- Carries an optical encoder's glass disc and turns it with a motor shaft.
- Datum: the shoulder at the shaft's end. A 5.98 mm stub stands 11 mm out of it, with an M3 thread in its end.
- Two ball bearings, 10 × 15 × 4 mm, lie at 3.8 to 7.8 and 9.8 to 13.8 mm. They must not slide off toward the motor; preload is 10 N.
- Disc: 8 mm bore, 1 mm thick, near face at 15.3 mm.
- A fixed board at 18 to 19.6 mm has a 9 mm hole in its middle. A cover closes the space at 24.5 mm.
- The disc must be turned to the motor's poles, then held there while it is fixed, all from behind the board.
- Up to 3000 rpm. 40,000 a year.

Every working surface is round about one axis, so the hub is turned from C360 brass, which cuts fast and clean at 40,000 a year. Only the slot is milled.

A 6 mm bore, 12 mm deep, slips over the stub. It is 1 mm deeper than the stub, so an M3 screw pulls the hub's end against the shaft's shoulder and nowhere else.

The 9.98 mm journal lets the bearings slide on without force through their balls. Their inner rings are bonded to it, so that the 0.02 mm of play cannot let the disc wander. A 12 mm shoulder stops the rear one by its inner ring only. A circlip in a 9.6 mm groove near the front end keeps the other on, through a 0.5 mm shim that fills the gap between them.

The disc is glued to a 15 mm table. A 7.96 mm nose only places it, with 0.02 mm all round; it is centred on its own track before the glue sets. The nose runs through the board's hole with 0.5 mm all round and ends at 23 mm. A 5.8 mm pocket inside it takes the screw's head. A slot 2.4 mm wide and 2 mm deep crosses its end: a hollow key turns and holds the hub there while a driver passes through the key.

CAD program (CadQuery, mm):

```python
"""Encoder hub. z = 0 lies 3.5 mm behind the shaft's shoulder, and z points away from the motor."""

import cadquery as cq

CLEAR = {2: 2.4, 2.5: 2.9, 3: 3.4, 4: 4.5, 5: 5.5, 6: 6.6, 8: 9}
HEAD = {2: 3.8, 2.5: 4.5, 3: 5.5, 4: 7, 5: 8.5, 6: 10, 8: 13}  # ISO 4762
SEAT_PLAY = 0.02
STUB_D = 6
STUB_FROM = -3.5
STUB_TO = 7.5
ENC_BEARING_BORE, ENC_BEARING_WIDTH = 10, 4
ENC_WAVE_HIGH = 1
ENC_CLIP_GROOVE, ENC_CLIP_SLOT = 9.6, 1.1  # DIN 471
ENC_SHIM_D, ENC_SHIM = 12, 0.5  # the shim keeps the clip's lugs off what stands still
SPRING_T = 0.3
ENC_RIB = 1
ENC_RIB_AT = SPRING_T + ENC_BEARING_WIDTH + ENC_WAVE_HIGH
ENC_FLOOR = ENC_RIB_AT + ENC_RIB + ENC_BEARING_WIDTH
DISC_D = 26
DISC_BORE = 8
DISC_AT = ENC_FLOOR + 1.5
DISC_TABLE_D = 15
HUB_SEAT, HUB_TOP, HUB_SLOT_W, HUB_SLOT_DEEP = 14.5, 19.5, 2.4, 2  # the screw's seat, and the slotted nose that stands through the board


def revolved(points):
    """A closed (radius, z) outline, revolved about z."""
    return cq.Workplane("XZ").polyline(points).close().revolve(360, (0, 0, 0), (0, 1, 0))


def hub_outlines():
    """The outside from the shaft's end of the hub, the bore for the stub, and from the nose the pocket for the screw's head."""
    journal, table, nose, bore = (ENC_BEARING_BORE - SEAT_PLAY) / 2, DISC_TABLE_D / 2, DISC_BORE / 2 - 0.02, STUB_D / 2
    shoulder, pocket = ENC_SHIM_D / 2, HEAD[3] / 2 + 0.15
    return ([(journal - 0.3, STUB_FROM), (journal, STUB_FROM + 0.3), (journal, ENC_FLOOR), (shoulder, ENC_FLOOR), (shoulder, ENC_FLOOR + 0.5), (table, ENC_FLOOR + 0.5), (table, DISC_AT),
             (nose, DISC_AT), (nose, HUB_TOP - 0.3), (nose - 0.3, HUB_TOP)],
            [(bore + 0.4, STUB_FROM), (bore, STUB_FROM + 0.4), (bore, STUB_TO + 1), (CLEAR[3] / 2, STUB_TO + 1)],
            [(pocket, HUB_TOP), (pocket, HUB_SEAT), (CLEAR[3] / 2, HUB_SEAT)])


HUB_GROOVE = (SPRING_T - ENC_SHIM - ENC_CLIP_SLOT, SPRING_T - ENC_SHIM)


def make_encoder_hub():
    (outside, inside, pocket), (near, far), floor = hub_outlines(), HUB_GROOVE, ENC_CLIP_GROOVE / 2
    hub = revolved(outside + pocket + inside[::-1])
    groove = revolved([(floor, near), (8, near), (8, far), (floor, far)])
    # a hollow key in this slot turns the disc to the poles, and holds it while the screw is tightened
    slot = cq.Workplane("XY").workplane(offset=HUB_TOP).rect(DISC_D, HUB_SLOT_W).extrude(-HUB_SLOT_DEEP)
    return hub.cut(groove).cut(slot)


result = make_encoder_hub()
```
